- Carries the hinge cradle and the lower line terminal of a fuse cutout on the end of its insulator.
- Datum: the line through two M10 clamp bolts, 73 mm apart. "Out" is away from the insulator's middle.
- End fitting: the plate lies on its flat, which is 12 mm wide, midway between the bolts, and ends 22 mm out. A saddle below takes the bolts.
- Cradle: stands on the upper face, with two pairs of 5.5 mm holes at 15 mm centres, one pair 1 mm in and the other 25 mm out.
- Contact leaf: copper, 30 mm wide. It starts in the cradle and must reach the terminal's underside unbroken, crossing the plate 45 mm out.
- Terminal: an M10 bolt, 70 mm out. The line lifts it with 200 N.
- Twenty years of weather. 20,000 a year.

The plate bridges a narrow flat, so bending across that flat governs it. The line's pull rocks it on its inner edge, 13 mm behind the bolts: 200 N x 83 / 13 / 2 = 640 N at each bolt. The tightening must exceed this to keep the plate seated, and the pull then adds little to it. Each bolt acts 31 mm outside the flat's edge. That calls for 5 mm of S355, and for a low clamp torque: about 2 N·m, or some 1,000 N at each bolt. Over the 35 mm that rest on the flat, less a 9 mm countersink, this bends the plate to 1,000 x 31 x 6 / (26 x 5²) = 286 MPa, against a yield of 355 MPa.

That is a miss. The plate rocks below 640 N, or 1.3 N·m, and yields above 1,240 N, or 2.5 N·m. Friction in galvanised threads can use up that whole range, and an M10 nut so slack can't be trusted for twenty years outdoors. Each clamp bolt must get a steel tube, 16 mm across and 30 mm long, in the 30.5 mm between plate and saddle. Tightened to 20 N·m, the ears close the last 0.5 mm, which grips the fitting, and the tubes take the rest. The plate may keep a slight bend.

- **Outline:** 99 mm over two rounded ears, tapering to the terminal, where less width is needed.
- **Window:** 14 x 33 mm. The leaf passes through it to the underside in one piece, so no joint is added to the current path.
- **Rivet holes:** four of 5.5 mm, countersunk from below to 9 mm. The pair over the fitting would otherwise hold the plate off its flat.

The part is flat, so a die pierces, countersinks and blanks it with no bending. Galvanising comes after and protects the edges of the holes and window.

The part in CadQuery (millimetres):

```python
"""Lower plate.

x runs out from the insulator's middle, so the line through the clamp bolts is at x = 168. The underside is at z = 0.
"""

from math import hypot
import cadquery as cq

HOLE_M10 = 11
PLATE_T, CLAMP_X, CLAMP_Y, EAR_R, TIP_R = 5, 168, 36.5, 13, 19
LOWER_TERMINAL_X = 238
WINDOW_X, WINDOW = 213, (14, 33)
CRADLE_RIVET_X = 167
LEAF_RIVET_X = 193
RIVET_PITCH = 15
RIVET_HOLE = 5.5
RIVET_HEAD = 9


def plate(terminal_x):
    """Two ears for the clamp bolts, tapering to the terminal."""
    back, tip, ear = CLAMP_X - EAR_R, terminal_x + TIP_R - 1, CLAMP_Y + EAR_R
    slope = (ear - TIP_R) / (terminal_x - CLAMP_X + 6)
    wide, narrow = ear + EAR_R * (slope + hypot(1, slope) - 1), TIP_R - 9 * slope
    return (
        cq.Workplane("XY")
        .polyline([(back, -wide), (tip, -narrow), (tip, narrow), (back, wide)])
        .close()
        .extrude(PLATE_T)
        .edges("|Z")
        .fillet(EAR_R)
        .faces(">Z")
        .workplane(origin=(0, 0, 0))
        .pushPoints([(CLAMP_X, -CLAMP_Y), (CLAMP_X, CLAMP_Y), (terminal_x, 0)])
        .hole(HOLE_M10)
    )


def rivets(*rows):
    return [(x, side * RIVET_PITCH / 2) for x in rows for side in (-1, 1)]


window = (
    cq.Workplane("XY")
    .center(WINDOW_X, 0)
    .rect(*WINDOW)
    .extrude(PLATE_T)
    .edges("|Z")
    .fillet(2.5)
)

result = (
    plate(LOWER_TERMINAL_X)
    .cut(window)
    .faces("<Z")
    .workplane(origin=(0, 0, 0))
    .pushPoints(rivets(CRADLE_RIVET_X, LEAF_RIVET_X))
    .cskHole(RIVET_HOLE, RIVET_HEAD, 90)
)
```
